- Where it works: on the free end of a 16 mm ball screw, inside a hollow rod. It keeps the screw's end from whipping or touching the rod.
- Screw: a journal 9.92 mm across starts at a shoulder (datum). A retaining clip's groove begins 8 mm further on.
- Rod: an 18 mm bore with a joint near each end, in steel except for aluminium behind the rear joint. At a joint there is a gap 0.5 mm long where the bore widens to 21 mm, and the bush crosses it.
- Motion: the screw turns at 115 r/min while the rod slides 150 mm at 7.7 mm/s.
- Load: part of the screw's own 0.33 kg.
- Grease reaches it only from the screw.
- Yearly need: 600.

The load is a few newtons, but the bush slides on metal both inside and outside with little grease. Acetal suits that, and it can't score the rod. It is turned from bar.

The bore is 10 mm on the 9.92 mm journal, so the screw can turn in it. The outside is 17.7 mm, which leaves 0.15 mm all round in the rod. That is loose enough not to fight the rod's own guides and close enough to centre the screw.

The length is 8 mm, from the shoulder to the clip. It spans the 0.5 mm joint gap many times over, so the bush can't drop into it. Both outer edges have 0.5 mm chamfers to ride over the joint's edges in either direction. A chamfer at one end of the bore clears the corner at the screw's shoulder.

CAD program (CadQuery, mm):

```python
"""Tip bush."""

import cadquery as cq

LEAD_IN = 0.5
TIP_D = 10
TIP_BUSH_D, TIP_BUSH_L = 17.7, 8

result = (
    cq.Workplane("XY")
    .circle(TIP_BUSH_D / 2)
    .circle(TIP_D / 2)
    .extrude(TIP_BUSH_L)
    .edges("%CIRCLE")
    .edges(cq.selectors.RadiusNthSelector(-1) + cq.selectors.DirectionMinMaxSelector(cq.Vector(0, 0, 1), False))
    .chamfer(LEAD_IN)
)
```
